- This panel closes the rear of a table's drawer case, keeps the case square and ties the table to the wall.
- Datum: middle of its lower edge; x across, z up.
- Below: the floor, with 8 mm holes 12 deep at x = ±192.
- At the ends: side panels with inner faces at x = ±322.5, each with an 8 mm hole 12 deep at z = 96.
- Above: the top's underside at z = 120, clamped to the sides. The top needs support along its rear edge.
- All these holes lie 7.5 in front of the wall.
- In front: the shut drawer and its runners end 38 from the wall. The drawer can be taken out.
- Load: a 250 N pull on the drawer handle, straight away from the wall at z = 58, must not tip the table. The buyer has 5 mm screws and plugs.
- Heated rooms; 10,000 a year.

A pull at z = 58 is best met at the same height. Two 5.5 mm holes go through the panel at z = 60, 400 apart, so each wall screw takes about 125 N with almost no lever. They are reached from the front with the drawer out.

The panel is MDF, 645 × 120 × 15. At 120 high it fills the case from floor to top and carries the top's rear edge.

It needs no cams. The clamped top and the sides already trap it, so dowels only have to place it and pass on the pull. There are two in the lower edge and one in each end, in holes 8 × 20 at mid-thickness. Shared by four, 250 N is about 63 N each.

Its edges are all covered, so it is just sawn, bored, sealed and painted.

The model, in FreeCAD:

```python
"""Back."""

import FreeCAD as App
import Part
from FreeCAD import Vector

HANDS = (-1, 1)
WIDTH = 675
BOARD = 15
CASE_H = 150
INNER_W = WIDTH - 2 * BOARD
SIDE_H = CASE_H - BOARD
BACK_H = SIDE_H - BOARD
BACK_DOWEL_X, BACK_DOWEL_UP = 192, 96
WALL_HOLE, WALL_CENTRES = 5.5, 400  # against tipping, the back is fixed to the wall by two 5 mm screws and plugs that suit the wall
DOWEL_D = 8
DOWEL_L = 30
DOWEL_IN_FACE = 10
DOWEL_EDGE_HOLE = (DOWEL_D, DOWEL_L - DOWEL_IN_FACE)  # the end dowels are tapped home in these holes, the lower two in the floor's


back = Part.makeBox(INNER_W, BOARD, BACK_H, Vector(-INNER_W / 2, -BOARD / 2, 0))

hole_d, hole_depth = DOWEL_EDGE_HOLE
holes = []
for s in HANDS:
    holes += [
        Part.makeCylinder(WALL_HOLE / 2, BOARD, Vector(s * WALL_CENTRES / 2, -BOARD / 2, BACK_H / 2), Vector(0, 1, 0)),
        Part.makeCylinder(hole_d / 2, hole_depth, Vector(s * BACK_DOWEL_X, 0, 0)),
        Part.makeCylinder(hole_d / 2, hole_depth, Vector(s * INNER_W / 2, 0, BACK_DOWEL_UP), Vector(-s, 0, 0)),
    ]

result = back.cut(holes)
Part.show(result)
```
